- Joins the two ends of an open toothed belt under a moving carriage.
- Belt: HTD 3M, 15 mm wide, teeth toward this part. A pad presses on its back. Each end pulls up to 190 N.
- Datum: the carriage's underside, and the belt's land between its teeth. The belt lies 1 to 16 mm below the underside.
- Carriage: two M4 screws from above, 34 mm apart, 4.8 mm behind the land.
- Home flag: 1 mm sheet on the side away from the belt, two M3 screws 8 mm apart along the belt, 8 mm below the underside.
- Room: the belt's other run passes 17 mm behind the land, and flag and screw heads must fit in too. The floor is 18.5 mm below the underside.
- 2,400 a year, in dry indoor air.

Smooth clamping would depend on friction, so the belt's own teeth carry the pull. Fifteen gaps at 3 mm pitch take seven teeth of each end, with the joint at the middle one: 190 N / 7 = 27 N a tooth. A 2 mm ball mill cuts the gaps 1.3 mm deep into 6061 flat bar.

The block is 46 mm long and 16 mm high, so it backs the belt's full width and stays 2.5 mm off the floor.

Its thickness comes from the flag. The two M3 holes are 6.5 mm deep with their drill run-out, and the tooth gaps reach down to 7.5 mm from the back. The drill's point goes 0.75 mm deeper still, but 1 mm to the side of the nearest gap's middle. At 8.8 mm thick, 0.6 mm of metal remains between them. The M4 threads enter the top edge, 10 mm deep. Tumbling takes the burrs off the gaps before they can cut the belt.

CAD program (build123d, mm):

```python
"""Belt jaw. Origin: the middle of the flag's face. The belt's land is at z = 8.8 and the carriage's underside at y = -8, so -y is up."""

import math
from build123d import *

RIGHT = (1, 0, 0)
BACK = (0, 1, 0)
DOWN = (0, 0, -1)
UP = (0, 0, 1)
UNDER = (Align.CENTER, Align.CENTER, Align.MAX)


def frame(origin, x, z):
    return Plane(origin, x_dir=x, z_dir=z).location


def facing(way, points):
    """Places on a face, each with its z axis pointing out of that face."""
    return [Plane(point, z_dir=way).location for point in points]


def grid(way, xs, ys, zs):
    return facing(way, [(x, y, z) for x in xs for y in ys for z in zs])


def pair(half, middle=0):
    return middle - half, middle + half


def sunk(places, depth):
    return [place * Pos(0, 0, -depth) for place in places]


def on(base, places):
    return [base * place for place in places]


def within(base, places):
    return on(base.inverse(), places)


PITCH = {3: 0.5, 4: 0.7, 5: 0.8, 6: 1, 8: 1, 10: 1}  # M8 and M10 are fine threads
SHEET = 1.5  # thickness of the pad that presses on the belt
BELT_PITCH = 3
TEETH = 20
PITCH_R = TEETH * BELT_PITCH / (2 * math.pi)
BELT_LAND, BELT_BACK = PITCH_R - 0.38, PITCH_R + 0.8
CLAMP_L = 46
CLAMP_H = 16
CLAMP_TOP = 23.5
KEEPER_W = 8.5
JAW_T = 8.8
BELT_PLAY = 0.65
JAW = frame((0, BELT_LAND - JAW_T, CLAMP_TOP - CLAMP_H / 2), RIGHT, BACK)
KEEPER = frame((0, BELT_BACK + BELT_PLAY, CLAMP_TOP - CLAMP_H / 2), RIGHT, BACK)
KEEPER_SCREWS, JAW_SCREWS = (grid(UP, pair(17), [y], [CLAMP_TOP]) for y in (KEEPER.position.Y + (KEEPER_W + SHEET) / 2, JAW.position.Y + 4))
GROOVE_D, GROOVE_DEPTH, JAW_GROOVES = 2, 1.3, [BELT_PITCH * k for k in range(-7, 8)]
FLAG_T = 1
FLAG_SCREWS = grid(DOWN, pair(4), [0], [-FLAG_T])


def outline(points, mode=Mode.ADD):
    """A closed outline through (x, y) or (x, y, corner radius)."""
    if sum(a[0] * b[1] - a[1] * b[0] for a, b in zip(points, [*points[1:], points[0]])) < 0:
        points = points[::-1]
    face = Face(Wire.make_polygon([point[:2] for point in points]))
    for x, y, radius in (point for point in points if len(point) == 3):
        face = face.fillet_2d(radius, [face.vertices().sort_by_distance((x, y, 0))[0]])
    add(face, mode=mode)


def rectangle(xs, ys, radius=0, mode=Mode.ADD):
    (x0, x1), (y0, y1) = xs, ys
    outline([(x, y, radius) if radius else (x, y) for x, y in ((x0, y0), (x1, y0), (x1, y1), (x0, y1))], mode)


def holes(places, d, depth):
    with Locations(*places):
        Cylinder(d / 2, depth, align=UNDER, mode=Mode.SUBTRACT)


def tapped(places, m, depth, blind=False):
    holes(places, m, depth)
    if blind:
        holes(places, m - PITCH[m], depth + 3 * PITCH[m])


with BuildPart() as jaw:
    with BuildSketch(Plane.XZ):
        rectangle(pair(CLAMP_L / 2), (0, JAW_T))
        with Locations(*[(x, JAW_T) for x in JAW_GROOVES]):
            SlotOverall(2 * GROOVE_DEPTH, GROOVE_D, rotation=90, mode=Mode.SUBTRACT)
    extrude(amount=CLAMP_H / 2, both=True)
    tapped(within(JAW, JAW_SCREWS), 4, 10, blind=True)
    tapped(sunk(FLAG_SCREWS, FLAG_T), 3, 5, blind=True)

result = jaw.part
```
